A row of LEDs on a flat board spreads its light over 120°, and this lens must gather it into a beam about 20° wide along the whole row. The light lies behind a window whose inner face is 13.9 mm above the board. Holders stand on the board with webs 322.5 mm apart, face to face; their sockets are 3.25 mm deep and are bored to suit the lens. It works between 15 and 40 °C, carries no load and is shut off from dust. We use 600 a year.

Only the beam's width matters here, not its spread along the row, so a plain round rod does the work of a moulded lens. Clear acrylic rod is sold polished. It is sawn to length and nothing more; the cut ends are hidden in the sockets.

The diameter follows from the room above the board. Acrylic bends light with an index of about 1.49, so a Ø10 rod focuses 1.49 x 10 / (4 x 0.49) = 7.6 mm from its centre. With its centre about that far above the LEDs, its top lies near 12.7 mm, 1.2 below the window. A Ø12 rod would need 9.1 + 6 = 15.1 mm and hit the window.

At 321.5 mm long it has 1 mm of float between the webs. From 20 to 40 °C it grows about 0.45 mm, so it can't jam and bow.

CAD program (OpenSCAD, mm):

```openscad
// Line lens. Stock clear rod; it narrows the LEDs' 120 degrees to about 20.

$fn = 96;

LED_PITCH = 13.5;
LED_SCREW_PITCH = 8 * LED_PITCH;
HOLDER_PITCH = 3 * LED_SCREW_PITCH;
HOLDER_WEB = 1.5;
LINE_LENS_D = 10;
LINE_LENS_FLOAT = 1;
LINE_LENS_L = HOLDER_PITCH - HOLDER_WEB - LINE_LENS_FLOAT;

cylinder(h = LINE_LENS_L, d = LINE_LENS_D, center = true);
```
